The shortest valve slide of a flugelhorn ends in a U-shaped return bend, made up from pieces like this one.

Requirements:
- The two legs are parallel, 18 mm apart on centres.
- Each leg enters a ferrule with an 11.5 mm bore, 4 mm long. An 11.45 mm slide tube with a 10.5 mm bore fills the inner 2 mm of it.
- For the right pitch, the half-circle begins level with the ferrules' outer mouths.
- The air path keeps its 10.5 mm bore closely and is airtight at 0.2 bar.
- Breath moisture inside, hands outside.
- The workshop's bender cannot make a bend this tight in tube of this size.
- 400 bends a year, with as few different tools as possible.

With legs 18 mm apart the mean radius is 9 mm, and in 11.45 mm tube the inside of the bend has a radius of only 3.3 mm. The bender is ruled out, so the bend is pressed as two half tubes in C260 brass and brazed.

The seam lies in the plane of the bend. Each half then has an open, shallow shape that leaves the press tool freely, and the two halves are identical. One tool makes both, 800 pieces a year. Each is pressed from a laser-cut blank and trimmed.

The wall is 0.5 mm, which gives a 10.45 mm bore, close to the slide tubes. A straight end of 1.75 mm on each leg enters the ferrule for soldering and stops 0.25 mm short of the slide tube, so a trimming error does not hold the joint open. It has only 0.05 mm of play in the ferrule, and a braze film of that thickness in the seam takes it all up, so the ends are sized by hand to their ferrules after brazing.

The part in CadQuery (millimetres):

```python
"""Second crook half."""

import cadquery as cq

WALL = 0.5
SLEEVE_D = 12.5
SLEEVE_BORE = SLEEVE_D - 2 * WALL
PLAY = 0.05
BUTT = 0.25  # gap between the trimmed end and the slide tube
TUBE_D = SLEEVE_BORE - PLAY
RISE = 18
SECOND_LAP = 2

r = RISE / 2
straight = SECOND_LAP - BUTT
outer = TUBE_D / 2
inner = outer - WALL

path = (
    cq.Workplane("XY")
    .moveTo(r, straight)
    .lineTo(r, 0)
    .threePointArc((0, -r), (-r, 0))
    .lineTo(-r, straight)
)

result = (
    cq.Workplane("XZ", origin=(r, straight, 0))
    .moveTo(outer, 0)
    .threePointArc((0, outer), (-outer, 0))
    .lineTo(-inner, 0)
    .threePointArc((0, inner), (inner, 0))
    .close()
    .sweep(path)
)
```
